- Closes the lower end of a knee's hydraulic cylinder and hinges it in the frame.
- Datum: the hinge pin, 7.97 mm; z runs up the cylinder. The frame's seats leave 20.2 mm between them. The cast bosses round them are 21 mm across and stand 22.8 mm apart.
- The cylinder, 27 mm outside, ends at z 16. It is bored to 21 mm for 7.5 mm above that, with a 0.4 mm chamfer at the mouth.
- A spring 16 mm across stands inside at z 12.5. The piston on top of it must stop at z 23.
- The room round the spring is dry and has to breathe.
- Load: 7.85 kN down the cylinder when the knee brakes; some pull when it extends.
- It swings a few degrees at each step, for years, without grease.
- 4,000 a year, two in each set of legs.

The upper half is round and the lower half is an eye, so I turn it from 7075 bar and mill the eye out of the lower end.

A spigot 7 mm long goes into the cylinder with a glue gap of 0.06 mm. Braking pushes the cylinder's end onto the shoulder round it: 7,850 / 118 mm² = 67 MPa. Pull is held by the glue and by pins in a 3 mm cross hole at z 19.5, reamed together with the cylinder's. The spigot's rim, at z 23, is the piston's stop.

A pocket of 16.5 mm centres the spring. A 1.5 mm hole at z 14 lets it breathe, just below the cylinder's edge.

The eye is 18 mm wide with a radius of 8 mm. It takes two flanged, PTFE-lined bushes in a 10 mm bore, which need no grease. In front and behind, hollow curves lead from the eye out to the full diameter. At the sides it is milled flat up to a square step at z 11, which clears the frame's bosses by 0.5 mm.

The part in build123d (millimetres):

```python
"""Cylinder foot."""

from collections import namedtuple
from functools import cache
from math import acos, atan2, cos, hypot, pi, radians, sin, sqrt, tan
from build123d import *

X, Y, Z = Vector(1, 0, 0), Vector(0, 1, 0), Vector(0, 0, 1)
SIDE = Plane.YZ
Bore = namedtuple("Bore", "at along d depth how through sink pitch", defaults=("drill", False, 0, 0))
COARSE = {3: 0.5, 4: 0.7, 5: 0.8, 6: 1, 8: 1.25, 10: 1.5, 12: 1.75, 16: 2}
TAP_RUNOUT, DRILL_POINT = 2, 118  # pitches drilled beyond a blind thread; degrees
REAM_STOCK, REAM_RUNOUT, BORED_FROM = 0.2, 0.55, 8  # on diameter; drilled beyond a blind seat; larger blind seats are bored
BOND = 0.06
SIDES = (1, -1)


def spigot(d, length):
    return [(d / 2 - 0.5, -length), (d / 2, 0.5 - length), (d / 2, 0)]


BUSH = (8, 10, 5.5, 15, 1)
BUSH_SEAT = BUSH[1]


def bush_seats(y, z, outer, inner=0):
    return [Bore((s * outer, y, z), -X * s, BUSH_SEAT, outer - inner, "ream", True, BUSH[1] + 0.6) for s in SIDES]


UNIT_BORE = 20
UNIT_ENDS = (16, 130)
FOOT_SPIGOT, FOOT_PIN = 7, (3, 6)
FOOT_PIN_LEVEL = UNIT_ENDS[0] + FOOT_SPIGOT / 2
UNIT_EYE_X, UNIT_FOOT_R, UNIT_FOOT_FLANGE, STORE_FLOOR, STORE_STOP, STORE_POCKET = 9, 12.5, 11, 12.5, UNIT_ENDS[0] + FOOT_SPIGOT, 16.5
UNIT_FOOT = [(0, -8), (UNIT_FOOT_R, -8), (UNIT_FOOT_R, UNIT_ENDS[0]), *((r, UNIT_ENDS[0] - z) for r, z in spigot(UNIT_BORE + 1 - BOND, FOOT_SPIGOT)[::-1]),
             (STORE_POCKET / 2, STORE_STOP), (STORE_POCKET / 2, STORE_FLOOR), (0, STORE_FLOOR)]
UNIT_FOOT_HOLES = bush_seats(0, 0, UNIT_EYE_X)
UNIT_FOOT_PORTS = [Bore((UNIT_BORE / 2 + 0.5, 0, FOOT_PIN_LEVEL), -X, FOOT_PIN[0], UNIT_BORE + 1, "ream", True), Bore((0, UNIT_FOOT_R, STORE_FLOOR + 1.5), -Y, 1.5, 4.5, through=True)]  # pins, vent


def rounded(corners):
    """A polygon through corners (x, y, radius)."""
    edges, ends = [], []
    for before, (x, y, r), after in zip(corners[-1:] + corners, corners, corners[1:] + corners[:1]):
        p = Vector(x, y)
        a, b = (Vector(*before[:2]) - p).normalized(), (Vector(*after[:2]) - p).normalized()
        half = acos(a.dot(b)) / 2
        ends.append((p + a * (r / tan(half)), p + b * (r / tan(half))))
        if r:
            edges.append(Edge.make_three_point_arc(ends[-1][0], p + (a + b).normalized() * (r / sin(half) - r), ends[-1][1]))
    edges += [Edge.make_line(a[1], b[0]) for a, b in zip(ends, ends[1:] + ends[:1]) if (a[1] - b[0]).length > 1e-6]
    return Face(Wire(edges))


def belt(circles):
    """An outline that wraps anticlockwise round circles (x, y, radius); a negative radius is a hollow, and a bare radius blends its two neighbours."""
    circles, spans = list(circles), []
    for k, r in enumerate(circles):
        if not isinstance(r, tuple):
            (x0, y0, r0), (x1, y1, r1) = circles[k - 1], circles[(k + 1) % len(circles)]
            a, b, apart = abs(r - r0), abs(r - r1), hypot(x1 - x0, y1 - y0)
            way = atan2(y1 - y0, x1 - x0) + acos((a**2 + apart**2 - b**2) / (2 * a * apart)) * (1 if r > 0 else -1)
            circles[k] = (x0 + a * cos(way), y0 + a * sin(way), r)
    for (x0, y0, r0), (x1, y1, r1) in zip(circles, circles[1:] + circles[:1]):
        out = atan2(y1 - y0, x1 - x0) - acos(max(-1, min(1, (r0 - r1) / hypot(x1 - x0, y1 - y0))))
        a, b = Vector(x0 + r0 * cos(out), y0 + r0 * sin(out)), Vector(x1 + r1 * cos(out), y1 + r1 * sin(out))
        spans.append((a, b if (b - a).length > 1e-4 else a, out))
    edges = []
    for (x, y, r), before, after in zip(circles, spans[-1:] + spans, spans):
        if r:
            middle = before[2] + ((after[2] - before[2]) % (2 * pi) if r > 0 else -((before[2] - after[2]) % (2 * pi))) / 2
            edges.append(Edge.make_three_point_arc(before[1], (x + r * cos(middle), y + r * sin(middle)), after[0]))
        if (after[1] - after[0]).length > 1e-4:
            edges.append(Edge.make_line(after[0], after[1]))
    return Face(Wire(edges))


def box(x0, x1, y0, y1, r=0):
    return rounded([(x0, y0, r), (x1, y0, r), (x1, y1, r), (x0, y1, r)])


def half_section(profile):
    points = [Vector(r, 0, z) for r, z, *_ in profile]
    edges = []
    for a, b, (_, _, *arc) in zip(points[-1:] + points, points, profile):
        if arc:
            rise = abs(arc[0]) - sqrt(arc[0] ** 2 - (b - a).length ** 2 / 4)
            edges.append(Edge.make_three_point_arc(a, (a + b) / 2 + Y.cross(b - a).normalized() * rise * (1 if arc[0] > 0 else -1), b))
        elif (b - a).length > 1e-6:
            edges.append(Edge.make_line(a, b))
    return Face(Wire(edges))


def aim(at, along=Z):
    return Location(Plane(origin=at, z_dir=along))


def pad(sketch, plane, start, end, mode=Mode.ADD):
    """Extrudes a sketch on the plane from start to end along its normal."""
    extrude(plane.offset(start).from_local_coords(sketch), amount=end - start, dir=plane.z_dir, mode=mode)


def pocket(sketch, plane, start, end):
    pad(sketch, plane, start, end, Mode.SUBTRACT)


def turn(profile, place=Location(), mode=Mode.ADD):
    revolve(half_section(profile).moved(place), Axis.Z.located(place), mode=mode)


def drill(holes):
    for hole in holes:
        r, mouth = hole.d / 2, max(hole.sink, hole.d) / 2
        profile = [(0, 0), (mouth, 0), (r, mouth - r), (r, hole.depth), (0, hole.depth)]
        if hole.how == "lead":
            profile[1:3] = [(r + hole.depth * tan(radians(30)), 0)]
        elif hole.how == "tap" and not hole.through:
            pitch = hole.pitch or COARSE[hole.d]
            core, floor = r - pitch / 2, hole.depth + TAP_RUNOUT * pitch
            profile[-1:] = [(core, hole.depth), (core, floor), (0, floor + (0 if hole.pitch else core / tan(radians(DRILL_POINT / 2))))]
        elif hole.how == "ream" and not hole.through and hole.d < BORED_FROM:
            core, floor = r - REAM_STOCK / 2, hole.depth + REAM_RUNOUT
            profile[-1:] = [(core, hole.depth), (core, floor), (0, floor + core / tan(radians(DRILL_POINT / 2)))]
        elif hole.how == "drill" and not hole.through:
            profile[-1] = (0, hole.depth + r / tan(radians(DRILL_POINT / 2)))
        turn(profile, aim(hole.at, hole.along), Mode.SUBTRACT)


@cache
def make_cylinder_foot():
    with BuildPart() as foot:
        turn(UNIT_FOOT)
        pocket(box(-20, 20, -20, UNIT_FOOT_FLANGE).cut(belt([(0, 0, 8), (11.5, 7.5, -3.5), (21, UNIT_FOOT_FLANGE, 0), (0, 20, 0), (-21, UNIT_FOOT_FLANGE, 0), (-11.5, 7.5, -3.5)])), SIDE, -20, 20)
        for s in SIDES:
            pocket(box(-20, 20, -20, UNIT_FOOT_FLANGE), SIDE, *sorted((s * UNIT_EYE_X, s * 20)))
        drill(UNIT_FOOT_HOLES + UNIT_FOOT_PORTS)
    return foot.part


result = make_cylinder_foot()
```
